We need 600 decks a year: the level plate that carries a 3D printer's table and lifting drives. Datum: its middle, (x, y) in mm. Side frames, 4 thick, have inner faces at x ±150 and slots from y −24 to 24 (to 64 on the left), 20 wide at ±94/212; M4x16 screws enter edgewise at y ±165 into loose nuts. On top: rails at x ±91, M3 at y ±30/110/170/210; belt tensioner, ribs x ±51 back to y −229, M3 (±58, −230.5). Below: NEMA 17 lifting motors at (±197, 0), M5 rod screws (±167, 0), each screw thrusting up to 340 N. A motor unit stands through the plate, x −49 to 61, y 182 to 224, with M4 at (−10/40/64.5, 157/172). Small threads: M3 (−177, 47/57), (±122/130, ±231.9), (−107/−93, −232.5); M2 (102.3/111.8, 215.9). Earth stud (−138, 135). Cables: 14 mm (132, 196), (−125, −178); flat, 15 wide, (−137, −40).

The lifting motors hang outside the side frames, so the plate needs ears that reach through them. A jammed screw pushes 340 N at 43 mm from the frame's outer face: 340 x 43 / (48 x 4² / 6) = 114 MPa. In 4 mm 5052-H32, which yields near 190 MPa, that holds.

I cut the outline and the larger holes by laser. The M2 and M3 holes are too small to cut cleanly in 4 mm plate, so I drill them at 1.6 and 2.5 mm and tap them. Then I anodise the plate, with the threads, the earth stud's hole and a 12 mm circle round it on the underside masked: the oxide insulates, and the earth wire's ring must lie on bare metal. Ears run out to x ±220. The left one is widened to y 64, where the two M3 holes at x −177 need metal. Tabs 20 mm wide end flush with the frames' outer faces.

T-shaped slots in the edges hold the M4 nuts, so the joint needs no thread in the plate's edge. The motor unit stands in an opening from x −51 to 62 and y 180 to 226. The front edge is notched back to y −225, which leaves the tensioner's ribs 4 mm to move. A slot open to the left edge passes the flat cable.

The part in CadQuery (millimetres):

```python
"""Deck."""

import cadquery as cq

CLEAR = {2: 2.4, 2.5: 2.9, 3: 3.4, 4: 4.5, 5: 5.5}  # clearance holes
SIDES = (1, -1)
PLATE = 4
STEEL = 2
FRAME_X = 150  # inner faces
FRAME_OUT = FRAME_X + PLATE
DECK_Y = 243
TAB_Y, TAB_W, SILL_TAB_Y = 212, 20, 94
DECK_SCREW_Y, NUT_SEAT, NUT_SLOT = 165, 7, 12.5
DECK_HOLES = ((61, -150, 5), (65, -180, 7))  # in pairs beside the rails: x, y, across
EAR_W, EAR_X, CHAIN_EAR = 48, 220, (188, 64)
CROWN_Y = 257
COVER_WALL = 2.1
CATCH_X = 126
REED_X = -100
NEMA17_HOLES = 31
NEMA17_PILOT = 22
Y_MOTOR_L = 48
SWITCH_HOLES = ((-4.75, -7.2), (4.75, -7.2))
PLUNGER_OUT = 3
PLUNGER_IN = 0.8
RAIL_X = 91
RAIL_SCREWS = (30, 110, 170)
RAIL_STOP_Y = 210
Y_MOTOR_Y = 203
Y_BRACKET_X, Y_BRACKET_SCREWS = (-Y_MOTOR_L / 2, 50.5, Y_MOTOR_L / 2 + STEEL), ((14, -31), (14, -46))  # motor's face, encoder, motor's back
TENSIONER_Y = (-241, -220)
TENSIONER_SCREW_X = 58
TENSIONER_RIB_X = 51
NOTCH_Y = -225
TABLE_SOCKET_AT = (-137, -20)
ROD_X = 167
LEAD_X = 197
CHAIN_X = -177
CHAIN_SCREWS = (47, 57)
DECK_EARTH_AT = (-138, 135)
NARROW_WAY = 14
DECK_WAYS = ((132, 196), (-125, -178))
RIBBON_WAY_Y = -40


def grid(a, b, x=0, y=0):
    return [(x + i * a / 2, y + j * b / 2) for i in SIDES for j in SIDES]


def patch(x0, x1, y0, y1, r=0):
    block = (
        cq.Workplane("XY")
        .box(abs(x1 - x0), abs(y1 - y0), PLATE, centered=(True, True, False))
        .translate(((x0 + x1) / 2, (y0 + y1) / 2, 0))
    )
    return block.edges("|Z").fillet(r) if r else block


def holes(points, d):
    return cq.Workplane("XY").pushPoints(points).circle(d / 2).extrude(PLATE)


def nut_slots(part, ys):
    """T-slots in both edges of a plate, for M4 screws and their nuts"""
    for i in SIDES:
        for y in ys:
            part = part.cut(patch(i * FRAME_X, i * (FRAME_X - NUT_SLOT), y - 2.2, y + 2.2))
            part = part.cut(patch(i * (FRAME_X - NUT_SEAT), i * (FRAME_X - NUT_SEAT - 3.6), y - 3.6, y + 3.6))
    return part


Y_SWITCH = (107, RAIL_STOP_Y - 3.5 + PLUNGER_OUT - PLUNGER_IN)  # face down, so its y runs backwards
REED = (REED_X, -236)
REED_HOLES = ((-7, 3.5), (7, 3.5))
CATCH_Y = COVER_WALL + 3.05 - CROWN_Y
CATCH_SCREWS = [(k * 4, 20) for k in SIDES]


def spots(place, points):
    return [(place[0] + x, place[1] + y) for x, y in points]


def make_deck():
    part = (
        patch(-FRAME_X, FRAME_X, -DECK_Y, DECK_Y, 12)
        .union(patch(-EAR_X, EAR_X, -EAR_W / 2, EAR_W / 2))
        .union(patch(-CHAIN_EAR[0], 0, 0, CHAIN_EAR[1]))
        .edges("|Z")
        .filter(lambda e: abs(e.Center().x) > FRAME_OUT)
        .fillet(4)
    )
    for j in SIDES:
        for y in (SILL_TAB_Y, TAB_Y):
            part = part.union(patch(-FRAME_OUT, FRAME_OUT, j * y - TAB_W / 2, j * y + TAB_W / 2))
    part = nut_slots(part, [j * DECK_SCREW_Y for j in SIDES])
    part = part.cut(patch(-TENSIONER_RIB_X - 1, TENSIONER_RIB_X + 1, -DECK_Y - 5, NOTCH_Y, 2))
    part = part.cut(patch(-51, 62, Y_MOTOR_Y - 23, Y_MOTOR_Y + 23, 1.5))  # the Y motor stands in this opening

    for i in SIDES:
        part = part.cut(holes([(i * LEAD_X, 0)], NEMA17_PILOT + 0.3))
        part = part.cut(holes(grid(NEMA17_HOLES, NEMA17_HOLES, i * LEAD_X), CLEAR[3]))
        part = part.cut(holes([(i * ROD_X, 0)], 5.3))
        rail = [(i * RAIL_X, j * y) for j in SIDES for y in (*RAIL_SCREWS, RAIL_STOP_Y)]
        part = part.cut(holes(rail + [(i * TENSIONER_SCREW_X, sum(TENSIONER_Y) / 2)], 3))

    catches = [(x, j * y) for i in SIDES for x, y in spots((i * CATCH_X, CATCH_Y), CATCH_SCREWS) for j in SIDES]
    part = part.cut(holes(catches + spots(REED, REED_HOLES) + [(CHAIN_X, y) for y in CHAIN_SCREWS], 3))
    part = part.cut(holes([q for x in Y_BRACKET_X for q in spots((x, Y_MOTOR_Y), Y_BRACKET_SCREWS)], CLEAR[4]))
    part = part.cut(holes(spots(Y_SWITCH, [(x, -y) for x, y in SWITCH_HOLES]), 2))
    part = part.cut(holes(DECK_WAYS, NARROW_WAY))
    part = part.cut(
        patch(-FRAME_OUT, TABLE_SOCKET_AT[0] + 11, RIBBON_WAY_Y - NARROW_WAY / 2, RIBBON_WAY_Y + NARROW_WAY / 2, 2)
    )  # for the table's flat cable
    part = part.cut(holes([DECK_EARTH_AT], 4))
    for x, y, d in DECK_HOLES:
        part = part.cut(holes([(i * x, y) for i in SIDES], d))
    return part


result = make_deck()
```
